The hood closes in the motor and wiring on top of a robot's moving arm. Datum: the shoulder axis at x 0, the arm's top at z 0, x toward the elbow.

- Below: a pad 53.6 mm wide with M3 threads in both sides, at x 142.5 and 197, z 4.
- Above: a separate top plate of the same width, z 80 to 88, with M3 threads in both sides at x 124 and 214.5, z 83.5. The hood carries it, and a cable conduit pulls on it with about 20 N.
- Inside: a motor Ø50 at x 100.4, which moves 1.5 mm each way along x.
- Behind: a fixed drive of 53 mm radius round x 0.
- In front: the elbow's Ø68 drive at x 250. Its sensor reaches back to x 204 and is set from inside the hood.
- It swings with the arm, so every gram counts. 200 a year.

A single strip of sheet, bent into a U round the motor, gives both sides and the back without a seam. I take 5052 aluminium, 1.2 mm thick: it is light and bends without cracking. The laser cuts a blank of about 326 x 88 mm with its eight holes.

The bend has a 28 mm outer radius about x 100. Inside, that leaves 1.8 mm beside the motor, and 0.7 mm behind it when the motor is pushed fully back. The hood's rear is then at x 72, 19 mm clear of the fixed drive.

The sides run to x 220 and stay open toward the elbow, so the sensor can pass. With the top plate off, it is reached from above. Four M3 screws hold the foot to the pad and four hold the top plate. Between them the flat sides carry the conduit's pull as upright webs.

The model, in FreeCAD:

```python
"""Arm hood."""

import FreeCAD as App
import Part
from FreeCAD import Vector

CLEARANCE = {3: 3.4, 4: 4.5, 5: 5.5, 6: 6.6, 8: 9, 10: 11}
SHEET = 1.21

ARM_W = 56
HOOD_FRONT = 220
HOOD_AXIS = 100
HOOD_H = 88
HOOD_IN = ARM_W / 2 - SHEET
HOOD_LOW_SCREWS, HOOD_HIGH_SCREWS, HOOD_LOW_Z, HOOD_HIGH_Z = (142.5, 197), (124, 214.5), 4, 83.5

w = ARM_W / 2
profile = Part.Wire([
    Part.LineSegment(Vector(HOOD_FRONT, w, 0), Vector(HOOD_AXIS, w, 0)).toShape(),
    Part.Arc(Vector(HOOD_AXIS, w, 0), Vector(HOOD_AXIS - w, 0, 0), Vector(HOOD_AXIS, -w, 0)).toShape(),
    Part.LineSegment(Vector(HOOD_AXIS, -w, 0), Vector(HOOD_FRONT, -w, 0)).toShape(),
    Part.LineSegment(Vector(HOOD_FRONT, -w, 0), Vector(HOOD_FRONT, -HOOD_IN, 0)).toShape(),
    Part.LineSegment(Vector(HOOD_FRONT, -HOOD_IN, 0), Vector(HOOD_AXIS, -HOOD_IN, 0)).toShape(),
    Part.Arc(Vector(HOOD_AXIS, -HOOD_IN, 0), Vector(HOOD_AXIS - HOOD_IN, 0, 0), Vector(HOOD_AXIS, HOOD_IN, 0)).toShape(),
    Part.LineSegment(Vector(HOOD_AXIS, HOOD_IN, 0), Vector(HOOD_FRONT, HOOD_IN, 0)).toShape(),
    Part.LineSegment(Vector(HOOD_FRONT, HOOD_IN, 0), Vector(HOOD_FRONT, w, 0)).toShape(),
])
hood = Part.Face(profile).extrude(Vector(0, 0, HOOD_H))

# Each screw hole goes through both sides of the hood
HOOD_HOLES = [
    Part.makeCylinder(CLEARANCE[3] / 2, ARM_W + 2, Vector(x, -w - 1, z), Vector(0, 1, 0))
    for xs, z in ((HOOD_LOW_SCREWS, HOOD_LOW_Z), (HOOD_HIGH_SCREWS, HOOD_HIGH_Z))
    for x in xs
]

result = hood.cut(HOOD_HOLES)
Part.show(result)
```
